The ring finger of our prosthetic hand has no drive. A prosthetist bends it by hand to a natural curve, and it has to stay there. Please design the insert that holds the curve.

It sits in the finger's middle plane. Measure y toward the palm and z toward the tips, from the centre of the wrist face. The outside of the skin runs through these points, and the skin is 2.5 mm thick:

- back: (-20.5, 99), (-15, 118), (-8, 131), (7.5, 145.5), (24, 155)
- pad: (1.5, 97.5), (1.5, 113), (6, 123), (17, 134), (31, 145)

Flexible foam is poured round the insert with the hand hanging tips down. It fills the finger from the tip back to z 97 and bonds to metal. The insert must be held from outside the foam while that sets. It must never work through the skin. Sweat can reach it. One per hand, 1,500 a year.

The insert has to yield to a hand and then hold, so it is annealed 304 wire, 2 mm thick, which also stands sweat. At a yield of about 250 MPa one leg bends at 250 × 2³ / 6 = 330 N mm. Two legs alone ask about 17 N at 40 mm, an easy push.

I bend it as a flat hairpin that follows the finger's curve. A single straight wire could turn in the foam. Here the legs stand 6 to 9 mm apart over most of the finger, so the finger can't twist round them. At the tip they join in a bend of 2.5 mm radius, which puts a smooth loop toward the skin.

Both cut ends turn inward, away from the skin. The long leg runs down to z 94, which leaves 3 mm outside the foam to hold it by during the pour. The short leg ends inside the foam, at z 106.

CAD program (OpenSCAD, mm):

```openscad
// Ring finger wire, drawn flat: X is the brief's y, Y is the brief's z, and Z = 0 is the finger's middle plane.
//
// The 18.5 in RING_WIRE is the wire's place across the hand, which its shape doesn't need.

$fn = 192;

FINGER_WIRE_D = 2;
RING_WIRE = [18.5, [[-10.5, 94, 0], [-14, 97, -3], [2, 117.5, -12], [20.5, 118.5, -25], [23, 147, -2.5], [25, 112, 26.5], [-7.5, 109, -3], [-10.5, 106, 0]]];

bends = RING_WIRE[1];
diameter = FINGER_WIRE_D;
section_fn = 48;
eps = 0.01;  // degrees that each arc runs into its neighbours

function polar(radius, angle) = radius * [cos(angle), sin(angle)];

function heading(way) = atan2(way.y, way.x);

function centre(disc) = [disc.x, disc.y];

// The heading of the straight run between two discs (x, y, radius). A negative radius turns to the right.
function run_heading(a, b) =
    let (span = centre(b) - centre(a))
    heading(span) - asin((b[2] - a[2]) / norm(span));

module run(a, b) {
    way = run_heading(a, b);
    start = centre(a) + polar(a[2], way - 90);
    end = centre(b) + polar(b[2], way - 90);
    translate([start.x, start.y, 0])
        rotate([0, 90, way])
            cylinder(d = diameter, h = norm(end - start), $fn = section_fn);
}

module bend(disc, before, after) {
    radius = disc[2];
    translate([disc.x, disc.y, 0])
        rotate([0, 0, min(before, after) - sign(radius) * 90 - eps])
            rotate_extrude(angle = abs(after - before) + 2 * eps)
                translate([abs(radius), 0])
                    circle(d = diameter, $fn = section_fn);
}

// The straight runs round a row of discs, and the arcs between them.
module belt(discs) {
    last = len(discs) - 1;
    for (i = [0 : last - 1])
        run(discs[i], discs[i + 1]);
    for (i = [1 : last - 1])
        bend(discs[i], run_heading(discs[i - 1], discs[i]), run_heading(discs[i], discs[i + 1]));
}

union() {
    belt(bends);
}
```
